A drive box under a vehicle rocks on two 40 mm pins, and one lug at each end hangs from the top plate to carry a pin. From the pin's axis, the plate's underside is 43 mm up and the floor 62.5 mm down, of which 15 mm stay clear. From the lug's inner face, the plate's two M12 screws (30 mm to each side) and two 10 mm dowels (10.5 mm to each side) lie 19 mm out; the screws reach 19.3 mm into the lug and the dowels 12 mm. The pin runs in a bush 46 mm outside and 31 mm long, carries a circlip 50 mm across its eyes from 31.5 mm out, and ends at 37.2 mm. A 64 mm thrust washer rubs on the inner face. The plate presses down with 4.9 kN; with all the load on one wheel the pin pulls down with 7.9 kN. Braking pushes along the pin with 3 kN. Make 800 a year.

The pull away from the plate and the push along the pin decide the joint. The pull puts 7.9 / 2 = 3.9 kN on each M12. The push adds 3 × 43 / 19 = 6.8 kN over both screws, or 3.4 kN each. Threads 22 mm deep in C45 carry that easily, and the dowels take the shear.

The body is 82 mm wide and 38 mm thick, milled from plate. Its lower half is a 41 mm radius about the pin, which leaves 21.5 mm to the floor and 18 mm of metal under the 46 mm bush seat. The 82 mm width also leaves 5 mm outside each M12 thread.

The outer face has a recess 53 mm wide and 7 mm deep. It leaves exactly 31 mm of seat for the bush and sinks the circlip and the pin's end below the face. A chamfer leads the bush in from the inner side.

The part in build123d (millimetres):

```python
"""Lug: the pin's axis is the Z axis, z = 0 is the inner face, and the top plate lies toward +Y."""

import math
from collections import namedtuple
from build123d import *

LEAD = 0.5  # lead-in chamfer of seats, spigots and shaft ends
BREAK = 0.3  # chamfer of small holes
DRILL_POINT = 140
Screw = namedtuple("Screw", "d pitch head_d key clear sink_d sink")  # ISO 4762, with its clearance hole and counterbore
M12 = Screw(12, 1.75, 18, 10, 13.5, 20, 12.3)
Tapped = namedtuple("Tapped", "screw depth")  # a blind thread, drilled two pitches deeper
Reamed = namedtuple("Reamed", "d depth")  # a blind reamed hole, drilled REAM_ROOM deeper
REAM_ROOM = 1
REAM_STOCK = 0.2
LUG_W = 82
LUG_T = 38
LUG_RISE = 43
LUG_EDGE = 1
LUG_RECESS_D = 53
LUG_RECESS = 7
LUG_SCREW_Y = 30
LUG_THREAD = Tapped(M12, 22)
LUG_DOWEL_Y = 10.5
LUG_DOWEL = Reamed(10, 12)
BUSH_SEAT_D = 46


def contour(profile, bore=False):
    """The points (radius, z) of a turned outside or bore, from end face to end face, with its chamfers."""
    points = [Vector(p[0] / 2, p[1]) for p in profile]
    along_face = Vector(1 if bore else -1, 0)
    chain = [points[0] + along_face, *points, points[-1] + along_face]
    out = []
    for corner, before, at, after in zip(profile, chain, points, chain[2:]):
        out += [at + (side - at).normalized() * corner[2] for side in (before, after)] if len(corner) > 2 else [at]
    return [(p.X, p.Y) for p in out]


def section(outside, inside=None):
    """Half the section of a turned piece, to be revolved about Z."""
    back = contour(inside, bore=True) if inside else [(0, outside[0][1]), (0, outside[-1][1])]
    with BuildSketch(Plane.XZ) as half:
        Polygon(*contour(outside), *back[::-1], align=None)
    return half.sketch


def blind(d, depth, drill_d, drill_depth, lead):
    """A blind hole below z = 0 that ends in its pilot drill's point."""
    point = drill_d / 2 / math.tan(math.radians(DRILL_POINT / 2))
    mouth = [(d / 2 + lead, 0), (d / 2, -lead)] if lead else [(d / 2, 0)]
    with BuildPart() as hole:
        with BuildSketch(Plane.XZ):
            Polygon((0, 0), *mouth, (d / 2, -depth), (drill_d / 2, -depth), (drill_d / 2, -drill_depth), (0, -drill_depth - point), align=None)
        revolve(axis=Axis.Z)
    return hole.part


def tapped(thread, drilled=0):
    screw = thread.screw
    return blind(screw.d, thread.depth, screw.d - screw.pitch, drilled or thread.depth + 2 * screw.pitch, 0)


def reamed(hole):
    return blind(hole.d, hole.depth, hole.d - REAM_STOCK, hole.depth + REAM_ROOM, BREAK)


def seat(d, depth, lead=LEAD):
    """A flat-bottomed seat below z = 0, with its lead-in."""
    with BuildPart() as recess:
        revolve(section([(d, -depth), (d, -lead), (d + 2 * lead, 0)]), Axis.Z)
    return recess.part


def from_below(points, z):
    return [Pos(x, y, z) * Rot(180, 0, 0) for x, y in points]


def from_side(points, normal):
    return [Plane(point, z_dir=normal).location for point in points]


def lug_outline(rise=LUG_RISE):
    with BuildSketch() as outline:
        Circle(LUG_W / 2)
        Rectangle(LUG_W, rise, align=(Align.CENTER, Align.MIN))
    return outline.sketch


with BuildPart() as lug:
    extrude(lug_outline(), LUG_T)
    chamfer([e for e in lug.edges().group_by(Axis.Z)[-1] if e.center().Y < LUG_RISE - LUG_EDGE], LUG_EDGE)
    with Locations((0, 0, LUG_T)):
        add(seat(LUG_RECESS_D, LUG_RECESS), mode=Mode.SUBTRACT)
    with Locations(*from_below([(0, 0)], 0)):
        CounterSinkHole(BUSH_SEAT_D / 2, BUSH_SEAT_D / 2 + LEAD, counter_sink_angle=90)
    with Locations(*from_side([(s * LUG_SCREW_Y, LUG_RISE, LUG_T / 2) for s in (1, -1)], (0, 1, 0))):
        add(tapped(LUG_THREAD), mode=Mode.SUBTRACT)
    with Locations(*from_side([(s * LUG_DOWEL_Y, LUG_RISE, LUG_T / 2) for s in (1, -1)], (0, 1, 0))):
        add(reamed(LUG_DOWEL), mode=Mode.SUBTRACT)

result = lug.part
```
